- Right side wall of a switchgear truck, carrying its transformer plates.
- Datum, mm: y from the front panel's rear face, z from the chassis top, x inboard from the wall's outer face.
- Chassis: M12 bolts at x 32, y 92.5/367.5; it ends at y 413.
- Front panel: Ø6.6 holes at x 18, z 48/423/798.
- Transformer plates: Ø9 holes at y 49, z 178/498/578/798; top at z 838.
- Shutter wedge: M8 bolts at y 288/388, z 68.
- Insulating hood, outside: Ø6.6 holes at y 138, z 138/318/408/758.
- Lifting pin, Ø11.9 spigot, at y 168, z 813; load 1.1 kN. A sling also passes at y 348, z 36.
- Live 12 kV parts: from x 57, y 293 and z 203 upward and rearward; above z 583 only from y 305. Two live M12 bolt heads, at x 82 and z 223/498, stand forward to y 282.5. Keep 120 mm of air.
- 300 a year.

The live parts decide the outline. The wall runs the chassis's full depth only up to z 88, where the wedge is bolted. Then it slopes forward at 45° to y 158 and goes up. At the slope, 113 mm in the plane and 54 mm sideways leave 125 mm to the nearest live corner. At the top an ear reaches back to y 188, so the lifting pin has metal round it.

I cut it from 3 mm galvanised DX51D and fold two flanges inward. The lower one, 52 mm wide, stands on the chassis and takes the M12 bolts. The front one, 27 mm wide, stiffens the tall edge and carries the panel.

The panel and hood screws go into M6 threads in the sheet itself, because they are light and come out for service. The transformer plates and the wedge get Ø9 holes for M8 bolts. A Ø12 hole locates the pin's spigot for welding, and a Ø30 hole low at the rear takes the sling.

The part in build123d (millimetres):

```python
"""Right cheek."""

import itertools
from functools import cache
from math import cos, radians, tan
from build123d import *

RIGHT, LEFT, REAR, FRONT, UP, DOWN = (1, 0, 0), (-1, 0, 0), (0, 1, 0), (0, -1, 0), (0, 0, 1), (0, 0, -1)
CUT = Mode.SUBTRACT
T, T_PLATE = 2, 3  # sheet and plate; bends have an inside radius of one thickness
PLATE_BEND = 2 * T_PLATE
LIP = 35
TRAY_Y = (55, 425)
TRAY_Z = (586, 642)
SLOT_X = (260, 280)
SLOT_BACK = (20, 45.5)
SLOT_PITCH = 275
CHEEK_X, CHEEK_Y, CHEEK_STEP, CHEEK_LIP, TRUCK_TOP = 292, 170, 730, 27, 1480
PANEL_Y = 10
SLING_D, SLING_HOLE = 30, (360, 678)
BOLLARD_Y = 180
BOLLARD_Z = 1455
BOLLARD_SPIGOT = 12
BOLLARD_NECK = (20, 14)
MOUNT_Y = 85
SPACER_Z = 710
CLEAR = {3: 3.4, 4: 4.5, 5: 5.5, 6: 6.6, 8: 9, 10: 11, 12: 13.5, 16: 17.5}


def spread(first, last, count):
    return [first + (last - first) * k / (count - 1) for k in range(count)]


def seat(way, x, y, z):
    """A place whose z axis points the given way."""
    return Plane((x, y, z), x_dir=REAR if way[0] else RIGHT, z_dir=way).location


def row(way, *coordinates):
    """Places at every combination of the x, y and z given."""
    return [seat(way, *point) for point in itertools.product(*(c if isinstance(c, (tuple, list)) else [c] for c in coordinates))]


def both(way, x, y, z):
    """A row on the right, then its mirror image on the left."""
    return row(way, x, y, z) + row((-way[0], *way[1:]), -x, y, z)


def behind(places, grip):
    """Where the nuts sit for screws at these places."""
    return [p * Pos(0, 0, -grip) * Rot(180, 0, 0) for p in places]


CHEEK_AT = Pos(CHEEK_X, 0, TRAY_Z[1])
CHEEK_SEATS = both(UP, SLOT_X[0], (TRAY_Y[1] - SLOT_BACK[1], TRAY_Y[1] - SLOT_BACK[1] - SLOT_PITCH), TRAY_Z[1] + T_PLATE)
BOLLARD_PLACES = both(RIGHT, CHEEK_X, BOLLARD_Y, BOLLARD_Z)
MOUNT_BOLTS = both(RIGHT, CHEEK_X, MOUNT_Y - 24, (820, 1140, 1220, 1440))
PANEL_SCREWS = both(FRONT, CHEEK_X - CHEEK_LIP + 9, PANEL_Y, spread(690, 1440, 3))
HOOD_SCREWS = both(RIGHT, CHEEK_X + T_PLATE, CHEEK_Y - 20, (780, 960, 1050, 1400))
WEDGE_SPACERS = both(RIGHT, CHEEK_X, (300, 400), SPACER_Z)
WEDGE_BOLTS = behind(WEDGE_SPACERS, T_PLATE)


def outline(corners, radius=0):
    with BuildSketch() as sketch:
        with BuildLine():
            Polyline(*corners, close=True)
        make_face()
        if radius:
            fillet(sketch.vertices(), radius)
    return sketch.sketch


def folded(path, t=T, radius=None):
    """The section of a folded sheet. The path runs along the face that is outside at the first bend; radius: one inside radius, or a list of them."""
    radii = radius if isinstance(radius, list) else [radius or t] * len(path)
    points = [Vector(p) for p in path]
    ways = [(b - a).normalized() for a, b in zip(points, points[1:])]
    turns = [1 if a.cross(b).Z > 0 else -1 for a, b in zip(ways, ways[1:])]
    into = [Vector(-w.Y, w.X) * turns[0] for w in ways]
    with BuildSketch() as sketch:
        with BuildLine():
            for depth in (0, t):
                last = points[0] + into[0] * depth
                for k, turn in enumerate(turns):
                    a, b = ways[k : k + 2]
                    half = radians(a.get_angle(b)) / 2
                    r = radii[k] + (t - depth if turn == turns[0] else depth)
                    corner = points[k + 1] + (into[k] + into[k + 1]).normalized() * (depth / cos(half))
                    start, end = corner - a * (r * tan(half)), corner + b * (r * tan(half))
                    Line(last, start)
                    ThreePointArc(start, corner + (b - a).normalized() * (r / cos(half) - r), end)
                    last = end
                Line(last, points[-1] + into[-1] * depth)
            Line(points[0], points[0] + into[0] * t)
            Line(points[-1], points[-1] + into[-1] * t)
        make_face()
    return sketch.sketch


def prism(way, span, sketch, mode=Mode.ADD):
    """Extrudes a sketch over a span along a way. The sketch is drawn in the other two of x, y and z."""
    plane = Plane.YZ if way[0] else Plane.XZ if way[1] else Plane.XY
    extrude(Pos(Vector(way) * span[0]) * (plane * sketch), span[1] - span[0], dir=way, mode=mode)


def flange(edge, place, span, way, height=LIP, t=T, level=0):
    """Folds a flange toward way on the edge that faces edge; place is the coordinate of its outer face."""
    across = Vector([abs(v) for v in edge])
    along = Vector([1 - abs(a) - abs(b) for a, b in zip(edge, way)])
    plane = Plane(across * place + along * span[0] + Vector(way) * level, x_dir=edge, z_dir=Vector(edge).cross(Vector(way)))
    extrude(plane * folded([(-3 * t, 0), (0, 0), (0, height)], t), span[1] - span[0], dir=along)


def drill(places, d, at=Location(), span=(-9, 0)):
    """Holes under fasteners at these places, in a piece that stands at at."""
    with Locations(*[at.inverse() * p * Pos(0, 0, sum(span) / 2) for p in places]):
        Cylinder(d / 2, span[1] - span[0], mode=CUT)


@cache
def make_right_cheek():
    """Its rear edge keeps 125 from the live blocks and fuses.

    The solid's y starts 12 in front of the panel's rear face, so it is 12 more than from the datum; x runs outboard from the outer face, z up from the chassis top.
    The constants above count x from the truck's middle and z from the cabinet's floor; CHEEK_AT converts them.
    """
    front, top, step, ear = PANEL_Y + T, TRUCK_TOP - TRAY_Z[1], CHEEK_STEP - TRAY_Z[1], BOLLARD_Y + BOLLARD_NECK[0]
    with BuildPart() as cheek:
        prism(LEFT, (0, T_PLATE), outline([(front + PLATE_BEND, PLATE_BEND), (TRAY_Y[1], PLATE_BEND), (TRAY_Y[1], step), (CHEEK_Y + 90, step), (CHEEK_Y, step + 90),
                                           (CHEEK_Y, top - 110), (ear, top - 60), (ear, top), (front + PLATE_BEND, top)]))
        flange(DOWN, 0, (TRAY_Y[0] + 5, TRAY_Y[1]), LEFT, 52, T_PLATE)
        flange(FRONT, front, (18, top), LEFT, CHEEK_LIP, T_PLATE)
        drill(row(RIGHT, CHEEK_X, *SLING_HOLE), SLING_D, CHEEK_AT)
        drill(BOLLARD_PLACES, BOLLARD_SPIGOT, CHEEK_AT)
        drill(CHEEK_SEATS, CLEAR[12], CHEEK_AT)
        drill(MOUNT_BOLTS + WEDGE_BOLTS, CLEAR[8], CHEEK_AT)
        drill(PANEL_SCREWS + HOOD_SCREWS, 6, CHEEK_AT)
    return cheek.part


result = make_right_cheek()
```
